This collar stands still on the shaft of a level conveyor drum and forms the inner half of a labyrinth that keeps cleaning jets off a lip seal. It sits on a 29.97 mm journal against the end of a seal sleeve 35 mm across; round it turns a ring bored to 45 mm, which reaches 2 to 5 mm outward from the sleeve's end as the drum floats and has an inward step at least 1 mm behind that end. Water that gets into the space behind the collar must be able to run out, the collar must come off from outside to free the seal, the frame is at least 12 mm outward of the sleeve, and 4,000 a year are wanted.

The collar fills the mouth of the turning ring but must never touch it. At 44 across it leaves 0.5 mm all round, and at 5 wide it always reaches out to the ring's outer face, so the narrow gap is as long as the ring allows.

It is turned from 304, which stands detergent without a coating. Outside and bore are cut in one chucking, so the gap is the same all round.

The bore is 29.93, or 0.04 tight on the journal. That holds a part that carries no load and still lets it be drawn off. A 0.5 chamfer on the inner edge starts it on the shaft.

Two M3 holes lie opposite each other, 19 from the axis. A puller screws into them. They open just outside the 35 mm sleeve, so it does not cover them, and 1.5 mm of metal remains to the rim. Fitted with one hole at the bottom, the collar drains the space behind it.

CAD program (OpenSCAD, mm):

```openscad
// Labyrinth collar. Its axis is z, which points into the drum; the sleeve's end lies at z = -1.

$fn = 192;

eps = 0.01;

LABYRINTH_FIT = 0.04;
BOSS_H = 6;
SHAFT_D = 30;
JOURNAL_D = SHAFT_D - 0.03;  // f6: the bearing's standing ring slides on it, also when warm
LABYRINTH_D = 44;
LABYRINTH_END_GAP = 1;  // also the least that the rear end can float to
PULLER_HOLE_R = 19;
PULLER_HOLES = [[PULLER_HOLE_R, 0], [-PULLER_HOLE_R, 0]];  // M3: a puller screws into the collar, and the lower hole drains the labyrinth
SLEEVE_Z = -LABYRINTH_END_GAP;
OUTSIDE_CHAMFER = 0.3;
INSIDE_CHAMFER = 0.5;

module half_section() {
    outside_r = LABYRINTH_D / 2;
    inside_r = (JOURNAL_D - LABYRINTH_FIT) / 2;
    polygon([
        [inside_r, -BOSS_H],
        [outside_r, -BOSS_H],
        [outside_r, SLEEVE_Z - OUTSIDE_CHAMFER],
        [outside_r - OUTSIDE_CHAMFER, SLEEVE_Z],
        [inside_r + INSIDE_CHAMFER, SLEEVE_Z],
        [inside_r, SLEEVE_Z - INSIDE_CHAMFER]
    ]);
}

module collar() {
    difference() {
        rotate_extrude() half_section();
        for (p = PULLER_HOLES)
            translate([p[0], p[1], -BOSS_H - eps])
                cylinder(h = BOSS_H + SLEEVE_Z + 2 * eps, d = 3);  // M3
    }
}

collar();
```
